- Lowest cross member, at front and rear, of a benchtop plasma cleaner's frame. It ties two posts together and brings the feet's load to them.
- Datum: the frame's outer lower corner. The frame is 600 wide outside.
- Posts: 25 x 25 x 1.5 tube in S235, their lower ends cut at 45 degrees with the long side outward. Side members of the same tube run inward from each corner.
- A 550 x 500 floor fits between the front and rear members, its top 25 above the datum.
- Levelling feet stand 15 from both outer faces. Their M10 stems are held by threaded plates under the corners and rise 16 above the datum.
- At the front, two 20 x 2 rack uprights stand on top, 235 each side of the middle. At the rear, corner plates for a panel do.
- Cabinet up to 95 kg; rocking on two feet, 95 x 9.81 / 2 = 466 N each.
- 400 a year.

The rail has to close the frame's corners and let the feet's stems in without weakening the joint to the posts. I take the posts' own 25 x 25 x 1.5 S235 tube, sawn, drilled and welded.

- **Ends:** cut at 45 degrees, 600 over the long lower side. They match the posts, and no open tube end shows.
- **Stem holes:** 11 across, through the lower wall only, 15 from each end. The M10 stem has 0.5 all round, so the plate's thread alone guides it. Its top ends in the hollow of the corner.
- **Offset:** the feet stand 15 from the outer face and the tube's middle is at 12.5, so the holes lie 2.5 inward. Turned end for end, the same rail fits the rear.
- **Load:** each foot is only 2.5 off the post's axis along the rail. 466 N x 2.5 = 1.2 N m, so the rail hardly bends.
- **Welding:** the mitred tubes open into each other, and the stem holes let hot air out.

CAD program (FreeCAD, mm):

```python
"""Bottom rail, as it lies at the front. The origin is the middle of the tube; the frame's outer lower left corner is at (-300, -12.5, -12.5)."""

import FreeCAD as App
import Part
from FreeCAD import Vector


def row(count, pitch, middle=0):
    """Evenly spaced places about a middle."""
    return [middle + (k - (count - 1) / 2) * pitch for k in range(count)]


CLEAR = {3: 3.4, 4: 4.5, 5: 5.5, 6: 6.6, 8: 9, 10: 11}
WIDTH = 600
TUBE, TUBE_R = 25, 2
TUBE_WALL = 1.5
FOOT_INSET = 15
FOOT_THREAD = 10


def disc(d, z0, z1, spots=((0, 0),)):
    """Cylinders or round holes from z0 to z1."""
    return [Part.makeCylinder(d / 2, abs(z1 - z0), Vector(x, y, min(z0, z1))) for x, y in spots]


def rounded_bar(length, side, radius):
    """Square bar along x with rounded long edges."""
    bar = Part.makeBox(length, side, side, Vector(-length / 2, -side / 2, -side / 2))
    long_edges = [e for e in bar.Edges if abs(e.Length - length) < 1e-6]
    return bar.makeFillet(radius, long_edges)


def frame_tube(length, mitred=False, side=TUBE):
    """Square tube along x; the mitres leave the long side at -z."""
    tube = rounded_bar(length, side, TUBE_R).cut(
        rounded_bar(length, side - 2 * TUBE_WALL, TUBE_R - TUBE_WALL)
    )
    if mitred:
        low, high = length / 2, length / 2 - side
        outline = Part.makePolygon([
            Vector(-low, -side, -side / 2),
            Vector(low, -side, -side / 2),
            Vector(high, -side, side / 2),
            Vector(-high, -side, side / 2),
            Vector(-low, -side, -side / 2),
        ])
        tube = tube.common(Part.Face(outline).extrude(Vector(0, 2 * side, 0)))
    return tube


STEM_SPOTS = [(x, FOOT_INSET - TUBE / 2) for x in row(2, WIDTH - 2 * FOOT_INSET)]

rail = frame_tube(WIDTH, mitred=True)
rail = rail.cut(disc(CLEAR[FOOT_THREAD], -TUBE / 2, 0, STEM_SPOTS))  # for the feet's stems

result = rail.removeSplitter()
Part.show(result)
```
